This is the top of a mower's cutting deck, 300 a year: it covers an 800 mm cutting circle, carries a 35 kg engine, and gets side walls and stiffening ribs below. From the crankshaft (35 mm thick here), x rearward, it takes four M10 engine bolts at ±90, ±90; two lift-rod feet with M12 at x 3, y ±331 and M10 85 mm before and behind; a hood's M6 bolts at x 179 and 220, y ±223; and a generator on a slide at x 252.8, moving 15 mm either way, with an 87 mm pulley and bolt heads reaching 48 mm from its centre below, clamped by M8 coach bolts at ±45, ±100 from there. Frame legs stand 408 mm from the middle between x -307 and -257, and wet grass and stones strike it from below.

One flat laser-cut sheet holds every position true to the crankshaft. I use 3.42 mm S235 and leave the stiffness to ribs and walls, which are welded on below.

At 830 mm wide, with a wall of the same gauge inside the edge, it keeps 11.6 mm beside the blade tips. Front and rear edges are flat arcs. The front corners have a radius of 180 mm, which brings the edge in to about 404 mm where the legs begin and leaves 4 mm.

The generator's window is 98 mm wide for the bolt heads, and 98 + 30 = 128 long for the slide's travel. The coach bolts sit in square holes of 8.6 mm that hold their 8 mm necks, so one spanner from above clamps the slide. A 64 mm hole clears the crankshaft. The outline is too large to tumble, so its edges are brushed to 0.3 mm.

The part in build123d (millimetres):

```python
"""Deck plate."""

from functools import cache
from math import cos, radians, tan
from build123d import *

PLATE = 3.42
CLEAR = {3: 3.4, 4: 4.5, 5: 5.5, 6: 6.6, 8: 9, 10: 11, 12: 13}  # clearance holes
EDGE_BREAK = 0.3  # brushed on to the open edges of sheets that are too large to tumble
DECK_X = -85
DECK_HALF = 415
FRONT_ARC = (-444, 620, 31.5, 180)  # apex from the crankshaft, radius, half angle, corner radius
REAR_ARC = (425, 800, 26, 100)
ENGINE_BOLTS = [(u, v) for u in (-90, 90) for v in (-90, 90)]  # 254 bolt circle of a vertical-shaft engine
BELT_CENTRES = 252.8
GENERATOR_SLOT = 30
SLIDE_BOLTS = [(u, v) for u in (-45, 45) for v in (-100, 100)]
SLIDE_WINDOW = 98
HOOD_BOLTS = [(x, side * 223) for x in (94, 135) for side in (1, -1)]
ROD_X = -82
ROD_Y = 331
ROD_FOOT_BOLT = 85


def outline(*corners):
    """A flat shape through corners (u, v), or (u, v, radius) where they are rounded."""
    with BuildSketch() as shape:
        Polygon(*[corner[:2] for corner in corners], align=None)
        for u, v, radius in (corner for corner in corners if len(corner) > 2 and corner[2]):
            fillet(shape.vertices().sort_by_distance((u, v, 0))[0], radius)
    return shape.sketch


def holes(plane, points, diameter, depth=None):
    """Round holes square to plane: to a depth against its normal, or right through."""
    with BuildSketch(plane) as circles:
        with Locations(*points):
            Circle(diameter / 2)
    extrude(circles.sketch, amount=depth or 2000, dir=-plane.z_dir, both=depth is None, mode=Mode.SUBTRACT)


def break_edges(sheet, size):
    """Chamfers a sheet's outline on both faces, round its bends too. A size of 0 leaves it as the laser cuts it."""
    if not size:
        return
    faces, cut = sheet.faces(), []
    skin = list(faces.sort_by(SortBy.AREA)[-2:])
    for face in skin:
        for edge in face.outer_wire().edges():
            beside = next(other for other in faces if other != face and edge in other.edges())
            if face.normal_at(edge @ 0.5).get_angle(beside.normal_at(edge @ 0.5)) > 10:
                cut.append(edge)
            elif beside not in skin:
                skin.append(beside)
    chamfer(cut, size)


def rim_path(arc):
    """One end of the deck's edge, anticlockwise from the middle of a side to the middle of the other."""
    apex, radius, half_angle, corner = arc
    way = 1 if apex > 0 else -1
    vertex = apex + way * radius * (1 / cos(radians(half_angle)) - 1)
    shoulder = vertex - way * DECK_HALF * tan(radians(half_angle))
    return [(0, -way * DECK_HALF), (shoulder, -way * DECK_HALF, corner), (vertex, 0, radius), (shoulder, way * DECK_HALF, corner), (0, way * DECK_HALF)]


COACH_NECK = (8, 5)  # DIN 603 M8


def deck_plan(grow=0):
    with BuildSketch() as plan:
        add(outline(*rim_path(FRONT_ARC)[1:-1], *rim_path(REAR_ARC)[1:-1]))
        if grow:
            offset(amount=grow)
    return plan.sketch


@cache
def make_deck_plate(edge_break=EDGE_BREAK):
    with BuildPart() as plate:
        with BuildSketch():
            add(deck_plan())
            Circle(32, mode=Mode.SUBTRACT)
            with Locations((BELT_CENTRES, 0)):  # the generator's pulley and bolt heads pass through a window, which its slide covers
                RectangleRounded(SLIDE_WINDOW + GENERATOR_SLOT, SLIDE_WINDOW, 9, mode=Mode.SUBTRACT)
                with Locations(*SLIDE_BOLTS):
                    RectangleRounded(COACH_NECK[0] + 0.6, COACH_NECK[0] + 0.6, 0.5, mode=Mode.SUBTRACT)
        extrude(amount=PLATE)
        holes(Plane.XY, ENGINE_BOLTS + [(ROD_X - DECK_X + way * ROD_FOOT_BOLT, side * ROD_Y) for way in (1, -1) for side in (1, -1)], CLEAR[10])
        holes(Plane.XY, [(ROD_X - DECK_X, side * ROD_Y) for side in (1, -1)], CLEAR[12])
        holes(Plane.XY, [(x - DECK_X, y) for x, y in HOOD_BOLTS], CLEAR[6])
        break_edges(plate, edge_break)
    return plate.part


result = make_deck_plate()
```
